The cap holds a toy car's motor down on the deck. It should rest on the can itself and keep it from moving in any direction.

Datum: above the middle of the can, on the cap's underside, which lies 11.1 mm above the motor's axis.

- The can is 24.4 mm across and 12.3 mm long, and lies across the car.
- Two uprights have tabs 8 mm (across the car) x 2.5 mm, 14.75 mm ahead of and behind the datum. They reach 2.5 mm above it.
- Two 1 mm leads leave the top of the can's rim, about 3 mm ahead of its crown, and must get out upward.
- There is room for 21 mm fore and aft and 10.5 mm to each side.
- In a fall on the roof the motor pushes up with about 43 N.

Glue and hand force only; 50,000 a year.

A window does three jobs here. It is 10 mm long, and the can rises 1.1 mm into it and beds on its two lower edges like a shaft in a vee block. It is 12.5 mm across, so its ends hold the can endways with 0.1 mm of glue at each. The leads leave through it as well.

The cap is 2.5 mm plywood, laser cut like any flat plate with slots, 37 x 20 mm with 2 mm corners. Its 37 mm lie along the sheet's face grain, which so runs fore and aft on the car. The uprights' slots are 0.08 mm shorter than the tabs, so they grip while the cap is glued down.

The rails beside the window are the weak section, 3.75 mm wide each. The 43 N of a fall bends them with 21.5 x 9.75 = 210 N mm, about 27 MPa. The face grain runs along them, because across the grain they would snap. The cap's width uses the room at its sides: at 18 mm the rails would be 2.75 mm wide each and see about 37 MPa, which is high for this wood even along its face grain. A drop test has to confirm the 20 mm.

CAD program (OpenSCAD, mm):

```openscad
// Motor cap.

$fn = 96;

PLY = 2.5;  // sheets are gauged; one that is further off gets programs for its own thickness
PLY_SCATTER = 0.1;
SLOT_W = PLY + PLY_SCATTER;  // takes the thickest sheet; glue fills the rest
TIGHT = 0.08;  // a slot is this much shorter than its tab, and grips while the glue sets, whatever the sheet
MOTOR_L = 12.3;
UPRIGHT_TAB = 8;
UPRIGHT_PITCH = 29.5;
// the face grain runs along the length, as the rails beside the window do
CAP_L = 37;
CAP_W = 20;
CAP_CORNER = 2;
CAP_WINDOW = 10;
MOTOR_ROOM = MOTOR_L + 0.2;  // between the window's ends, with a glue line at each

// The slot for a tab of that length.
module slot(length, rotation = 0) {
    rotate(rotation)
        square([length - TIGHT, SLOT_W], center = true);
}

module cap() {
    linear_extrude(PLY)
        difference() {
            offset(r = CAP_CORNER)
                square([CAP_L - 2 * CAP_CORNER, CAP_W - 2 * CAP_CORNER], center = true);
            square([CAP_WINDOW, MOTOR_ROOM], center = true);
            for (x = [-UPRIGHT_PITCH / 2, UPRIGHT_PITCH / 2])
                translate([x, 0])
                    slot(UPRIGHT_TAB, 90);
        }
}

cap();
```
